A bench mixer's steel housing is open at the front, and this part closes it and carries the controls, which a standing user reads and works. From the centreline, the drive axis (y to the rear) and the floor plate's top, the housing is 384 mm wide, its deck and sides end at y = -102, the deck's underside is at z = 85, and its bottom flanges leave ±170 mm free; M5 screws come down through the deck at x = 0 and ±135, y = -94, and M4 screws up through the floor at the same x, y = -93. It holds two potentiometers 56 mm apart with 7 mm bushings 5 mm long (washer and nut take 2.5 mm), a 130 x 54 mm circuit board on five standoffs with 4.2 mm shanks at (±60, -17), (±60, 22) and (0, 22) from their midpoint, a snap-in switch for a 13.5 x 28.5 mm cut-out, and a 278 x 63 mm adhesive film; 1,000 are needed a year, and nothing may stand beyond y = -160.

One folded sheet does the whole job: a lip under the deck, the control face, an underside returning to the floor, a sill on the floor, and a cheek at each end to close the sides. It is laser cut and bent from 1.5 mm DC01, which needs no tooling of its own, then painted.

The face leans back 30° so that a standing user sees the dials. It is 77 mm long, enough for the 63 mm film between the bends. The underside meets it at a right angle, and the part reaches only to about y = -141.

At 1.5 mm the sheet leaves 3.5 mm of each bushing for its washer and nut. The potentiometer holes are 7.5 mm.

The lip is cut back to 374 mm wide and the sill to 336 mm, so that they pass inside the housing and between its flanges. Both have holes for clinch nuts; nobody can hold a loose nut on the sill once the housing is closed. The cheeks stop 0.5 mm short of the housing's sides.

The model, in OpenSCAD:

```openscad
// Front. z = 0 is the bench under the feet, 22 mm below the floor plate's top.

$fn = 96;
eps = 0.01;

CLINCH_4 = 5.4;  // clinch nuts: shank
CLINCH_5 = 6.4;
FOOT_H = 10;
BASE_FRONT = -100;
BASE_T = 12;
BASE_Z = FOOT_H + BASE_T;
FRONT_SCREWS = [for (x = [-135, 0, 135]) [x, -93]];
WIDTH = 384;
DECK_FRONT = -102;
HEIGHT = 87;
SHEET = 2;
DECK_Z = BASE_Z + HEIGHT;
SEAM = 0.5;
FLANGE = 22;
DECK_SCREWS = [for (x = [-135, 0, 135]) [x, -94]];
FRONT_T = 1.5;
LEAN = 30;
FACE_L = 77;
NOSE_Y = -104;
CHEEK_START = 3;
LIP_REAR = -86;
LIP_W = 374;
SILL_W = 336;
NOSE_Z = DECK_Z - SHEET;
CHIN_Y = NOSE_Y - FACE_L * sin(LEAN);
CHIN_Z = NOSE_Z - FACE_L * cos(LEAN);
HEEL_Y = CHIN_Y + (CHIN_Z - BASE_Z) / tan(LEAN);
CONTROL_V = -42;
DIALS = [[7, CONTROL_V], [63, CONTROL_V]];
ROCKER_AT = [120, CONTROL_V];
ROCKER_CUT = [13.5, 28.5];
POT_HOLE = 7.5;
BOARD_SCREWS = [[-60, -17], [60, -17], [-60, 22], [0, 22], [60, 22]];
STANDOFF_D = 4.2;
BOARD_U = (DIALS[0][0] + DIALS[1][0]) / 2;
STANDOFFS = [for (p = BOARD_SCREWS) [BOARD_U - p[0], CONTROL_V + p[1]]];

x = WIDTH / 2;
bend = 2 * FRONT_T;
lip = [LIP_REAR, NOSE_Z];
nose = [NOSE_Y, NOSE_Z];
chin = [CHIN_Y, CHIN_Z];
heel = [HEEL_Y, BASE_Z];
sill = [LIP_REAR, BASE_Z];

function unit(v) = v / norm(v);
function right_of(v) = [unit(v)[1], -unit(v)[0]];

// Arc around the clockwise corner b, inset from an outside radius
function bend_arc(a, b, c, radius, inset) =
    let (u = unit(a - b), v = unit(c - b),
         centre = b + (u + v) * radius / abs(cross(u, v)),
         start = atan2(-u[1], -u[0]) + 90,
         turn = acos(-(u * v)),
         steps = ceil($fn * turn / 360))
    [for (i = [0 : steps])
        let (angle = start - turn * i / steps)
        centre + (radius - inset) * [cos(angle), sin(angle)]];

function bent_path(corners, radius, inset) =
    let (n = len(corners))
    concat(
        [corners[0] + inset * right_of(corners[1] - corners[0])],
        [for (i = [1 : n - 2])
            each bend_arc(corners[i - 1], corners[i], corners[i + 1], radius, inset)],
        [corners[n - 1] + inset * right_of(corners[n - 1] - corners[n - 2])]
    );

// Section of a sheet whose outside runs through the corners.
module bent_section(corners, thickness) {
    outside = bent_path(corners, 2 * thickness, 0);
    inside = bent_path(corners, 2 * thickness, thickness);
    polygon(concat(outside, [for (i = [len(inside) - 1 : -1 : 0]) inside[i]]));
}

// Frame of the face: x across, y up the slope, z outwards
module panel() {
    translate([0, NOSE_Y, NOSE_Z]) rotate([90 - LEAN, 0, 0]) children();
}

function behind(y, z) =
    let (dy = y - NOSE_Y, dz = z - NOSE_Z)
    [dy * cos(LEAN) - dz * sin(LEAN), dy * sin(LEAN) + dz * cos(LEAN)];

// The flat of a cheek: depth behind the face, and height along it.
module cheek_outline() {
    edge = DECK_FRONT - SEAM;
    tip = (edge - NOSE_Y + CHEEK_START * sin(LEAN)) / cos(LEAN);
    polygon([
        [bend, -CHEEK_START],
        [bend, -FACE_L],
        behind(HEEL_Y, BASE_Z),
        behind(edge, BASE_Z),
        [tip, -CHEEK_START]
    ]);
}

module face_holes() {
    for (p = DIALS) translate(p) circle(d = POT_HOLE);
    translate(ROCKER_AT) square(ROCKER_CUT, center = true);
    for (p = STANDOFFS) translate(p) circle(d = STANDOFF_D);
}

module folded_sheet() {
    difference() {
        rotate([90, 0, 90])
            linear_extrude(2 * (x - bend), center = true)
                bent_section([sill, heel, chin, nose, lip], FRONT_T);
        // Lip and sill are cut back to pass inside the housing
        for (side = [0, 1]) mirror([side, 0, 0])
            for (p = [[LIP_W / 2, DECK_FRONT, NOSE_Z], [SILL_W / 2, BASE_FRONT - bend, BASE_Z]])
                translate(p - [0, 0, bend]) cube([FLANGE, FLANGE, 2 * bend]);
    }
}

// Cheek, folded back from the face
module cheek() {
    panel() {
        rotate([90, 0, 0]) translate([0, 0, CHEEK_START])
            linear_extrude(FACE_L - bend - CHEEK_START) {
                bent_section([[x - bend, 0], [x, 0], [x, -bend - 0.1]], FRONT_T);
                // Tongue within the thickness of the face
                translate([x - 2 * bend, -FRONT_T * 2 / 3])
                    square([bend + eps, FRONT_T / 3]);
            }
        translate([x - FRONT_T, 0, 0]) rotate([0, 90, 0])
            linear_extrude(FRONT_T) cheek_outline();
    }
}

module clinch_holes(places, z, shank) {
    for (p = places)
        translate([p[0], p[1], z - eps]) cylinder(d = shank, h = FRONT_T + 2 * eps);
}

difference() {
    union() {
        folded_sheet();
        for (side = [0, 1]) mirror([side, 0, 0]) cheek();
    }
    panel() translate([0, 0, -FRONT_T - eps])
        linear_extrude(FRONT_T + 2 * eps) face_holes();
    clinch_holes(DECK_SCREWS, NOSE_Z - FRONT_T, CLINCH_5);
    clinch_holes(FRONT_SCREWS, BASE_Z, CLINCH_4);
}
```
